- Axle of one planet gear in a wheel gearbox; it also helps to pass the torque on to the wheel's cover.
- Datum: inner face of the carrier's closing plate, z = 0.
- Closing plate: 8 thick, hole 12.03. Carrier floor: z = 42.4 to 56.4, hole 11.97. Beyond it the cover, with a 12.03 hole 10 deep. Every hole has a 45° lead-in, 13.4 wide at the mouth and 0.7 deep.
- Between plate and floor: two needle cages with a 16 bore, 20 long each, whose needles roll directly on this part, and a thrust washer at each end.
- Planet load 7.2 kN at the peak, centred at z = 21.2; the cover may take the same force from each pin.
- Gear oil.
- Three per gearbox: 900 a year.

Needles rolling on the pin call for a hard, ground surface, so it is 100Cr6, turned, hardened and ground to 16 mm.

Both ends step down to 12 mm. The shoulder at the floor stops the pin when it is pressed in, 0.03 mm tight; the other end slips into the closing plate. Holding both ends matters. On the floor alone, 7,200 N × 21.2 mm would bend the 12 mm neck with 900 MPa; propped at the plate as well, it bends far less. A 0.5 mm fillet at each shoulder eases the corner and fits inside the hole's lead-in.

The plate end is 7.6 mm long; it reaches 7.5 mm into the plate and stays within the plate's 8. The other end is 22 mm: 14 through the floor and 8 into the cover. There the full 7.2 kN means 64 MPa of shear, so the pin drives the cover without any extra dowels.

The part in build123d (millimetres):

```python
"""Second pin. Its long end stands out of the carrier and drives the hub cover."""

from build123d import *

edge_break = 0.5
stage2_face = 40
thrust_washer, end_float = (16.1, 29, 1), 0.4  # AS 1629
needle_cage = (16, 22, 20)  # K 16 x 22 x 20
window2 = stage2_face + 2 * thrust_washer[2] + end_float
pin_end_d = 12
pin_fillet = 0.5
pin_short_end = 7.5
pin2_long_end = 22
pin_play = 0.1


def chamfered(corners):
    """A closed run of corners (diameter, z) or (diameter, z, chamfer), as points (radius, z)."""
    points = []
    for k, (d, z, *size) in enumerate(corners):
        here = Vector(d / 2, z)
        beside = [Vector(corner[0] / 2, corner[1]) for corner in (corners[k - 1], corners[(k + 1) % len(corners)])]
        points += [here + (other - here).normalized() * size[0] for other in beside] if size else [here]
    return [(point.X, point.Y) for point in points]


def half_section(outside, inside=None):
    """The sketch of a turned piece, from its outside and its bore, both with z rising."""
    inside = inside or [(0, outside[0][1]), (0, outside[-1][1])]
    with BuildSketch(Plane.XZ) as section:
        Polygon(*chamfered(outside + inside[::-1]), align=None)
    return section.sketch


def pin_outside(window, long_end):
    """z = 0 is the carrier plate's inner face; the long end is pressed into the carrier's floor."""
    return [(pin_end_d, -pin_short_end, edge_break), (pin_end_d, pin_play), (needle_cage[0], pin_play, edge_break),
            (needle_cage[0], window), (pin_end_d, window), (pin_end_d, window + long_end, edge_break)]


window = window2
long_end = pin2_long_end

with BuildPart() as pin:
    revolve(half_section(pin_outside(window, long_end)), Axis.Z)
    corners = pin.edges().filter_by(GeomType.CIRCLE).filter_by_position(Axis.Z, -1, window + 1).group_by(SortBy.RADIUS)[0]
    fillet(corners, pin_fillet)

result = pin.part
```
